In a lunar rover each wheel's gearmotor sits inside a printed nylon wall and its bearing housing outside. This part joins them. Distances run inward from the wall's outer face, on the wheel's axis.

1. Wall: 2.7 mm thick, up to 0.3 mm more with print tolerance, with a 24.4 mm hole and four of 5.4 mm on 30 x 17 mm. Nylon must not be in the clamp, because it creeps.
2. Housing: seats at 0, held by four M2.5 x 10 screws on 30 x 17 mm through a 2.5 mm flange. Its spigot, 23.96 mm outside and 21.5 mm inside, reaches 6.2 mm in and must be centred.
3. Gearhead: face at 9.5 mm, pilot 13.96 x 1.5 mm, three M2 threads on a 17 mm circle.
4. Room: a pocket 39 x 27 mm, corners 4.5 mm.
5. Load: 7.8 N m from the wheel in a fall; 2.7 N m of drive torque.

Twelve a year.

Housing and gearhead must share one axis and be clamped through a soft wall. I mill the plate from 6061, with pillars, bores and holes in one set-up so that they are true to each other.

The plate is 38 x 26 x 6.5 mm. Four 5 mm pillars, 3 mm high, pass through the wall and meet the housing, so the clamp is metal to metal. The 0.3 mm left behind the wall is for a bed of epoxy. The fall loads each screw of a pair with about 7.8 N m / 17 mm / 2 = 230 N.

A 24 mm recess, 3.5 mm deep, centres the spigot. The three M2 heads lie in the same recess, inside the spigot's bore. The 3 mm floor has a 14 mm hole for the gearhead's pilot. The gearhead's face leaves webs of only 0.4 mm between that hole and the M2 holes; they carry no load.

The model, in CadQuery:

```python
"""Motor plate. Carries the gearhead on z = 0 and is bedded on the wall; its recess takes the housing's spigot. Four pillars pass through
the wall and seat the housing metal to metal, so no nylon is in the clamp. The gearhead's face sets the thin webs between pilot and screws, which carry no load"""

import math
import cadquery as cq

BREAK = 0.3  # lead-in chamfers and broken edges
CLEAR = {1.6: 1.8, 2: 2.2, 2.5: 2.7, 3: 3.4, 4: 4.3, 5: 5.5}
PAD_T, BED, PILLAR_D = 2.7, 0.3, 5  # the wall at a drive, the epoxy behind it, and the motor plate's pillars through both
PILLAR_H = PAD_T + BED
MOUNT_W, MOUNT_H, MOUNT_R, MOUNT_PITCH_X, MOUNT_PITCH_Y = 38, 26, 4, 30, 17
MOUNT_HOLES = [(s * MOUNT_PITCH_X / 2, t * MOUNT_PITCH_Y / 2) for s in (-1, 1) for t in (-1, 1)]
PLATE_T, RECESS = 6.5, 3.5  # motor plate
NOSE_D = 24
GEAR_PILOT_D = 14
GEAR_PCD = 17


def ring_of(pcd, count, start):
    return [(pcd / 2 * math.cos(a), pcd / 2 * math.sin(a)) for a in (math.radians(start + k * 360 / count) for k in range(count))]


GEAR_HOLES = ring_of(GEAR_PCD, 3, 30)

plate = (
    cq.Workplane("XY")
    .rect(MOUNT_W, MOUNT_H)
    .extrude(PLATE_T)
    .edges("|Z")
    .fillet(MOUNT_R)
    .faces(">Z")
    .workplane(origin=(0, 0, 0))
    .cboreHole(GEAR_PILOT_D, NOSE_D, RECESS)
    .faces(">Z")
    .edges(cq.selectors.RadiusNthSelector(-1))
    .chamfer(BREAK)
)
plate = (
    plate.faces(">Z")
    .workplane(origin=(0, 0, 0))
    .pushPoints(GEAR_HOLES)
    .hole(CLEAR[2])
    .faces(">Z")
    .workplane(origin=(0, 0, 0))
    .pushPoints(MOUNT_HOLES)
    .circle(PILLAR_D / 2)
    .extrude(PILLAR_H)
    .faces(">Z")
    .edges()
    .chamfer(BREAK)
)
plate = (
    plate.faces(">Z")
    .workplane(origin=(0, 0, 0))
    .pushPoints(MOUNT_HOLES)
    .hole(2.5)  # tapped M2.5
)

result = plate
```
